A small robot arm stands on a pedestal that bridges two machine bases. This part is the upright between the pedestal's cross bars and its top plate.

Datum: the pedestal's centre, z = 0 on the bars.
- Two steel bars below, each 31.75 wide, centred at x = ±85 and running along y from −98 to 98.
- A steel top plate from x = −96 to 110, 132 wide, with its underside at z = 146.85.
- The arm's M8 screws enter that plate from below at (−85, ±56) and (51, ±58). Their heads are 13 across and need a key.
- Tilting load: 100 N m in any direction.
- Twisting load: 56 N m from the drive, about 640 N m at the peak when the arm runs into its stops. Their urethane buffers take 39 J in 7°, which is 320 N m on average, and their push rises from nothing.
- Its own bending may move the tool, 400 mm out, by no more than 0.02 mm.
- Indoors, dry.
- 100 a year.

Tilt and twist together call for a closed section. I choose S235 box section, 177.8 × 76.2 mm with a 4.76 mm wall, sawn to 146.85 mm and welded in.

Its length puts both end walls over the bars and leaves 12 mm of bar outside each for a weld fillet. Its width stops at y = ±38.1, which keeps 11 mm clear of the nearest screw heads, so a key still reaches them.

Across the narrow side, I is about 2.3 million mm⁴. The tilt is 100,000 × 147 / (206,000 × 2.3 million) = 0.00003 rad, or 0.012 mm at 400 mm.

The twist at the stops gives 640,000 / (2 × 173 × 71.4 × 4.76) = 5.4 MPa. Stiffness sets the size here, not strength.

The post has no holes and needs no machining of its own; the top plate is faced after welding.

CAD program (build123d, mm):

```python
"""Pedestal post."""

from functools import cache
from build123d import *

CUT = Mode.SUBTRACT
PLATE_19 = 19.05
FOOT_Z = 214
PLATE_TOP = PLATE_19
BAR_SECTION = (31.75, 38.1)
POST_SECTION = (177.8, 76.2)
POST_WALL = 4.76
PEDESTAL_TOP_T = 10
POST_LENGTH = FOOT_Z - PEDESTAL_TOP_T - PLATE_TOP - BAR_SECTION[1]


@cache
def make_pedestal_post():
    with BuildPart() as post:
        with BuildSketch():
            RectangleRounded(*POST_SECTION, 2 * POST_WALL)
            RectangleRounded(*(v - 2 * POST_WALL for v in POST_SECTION), POST_WALL, mode=CUT)
        extrude(amount=POST_LENGTH)
    return post.part


result = make_pedestal_post()
```
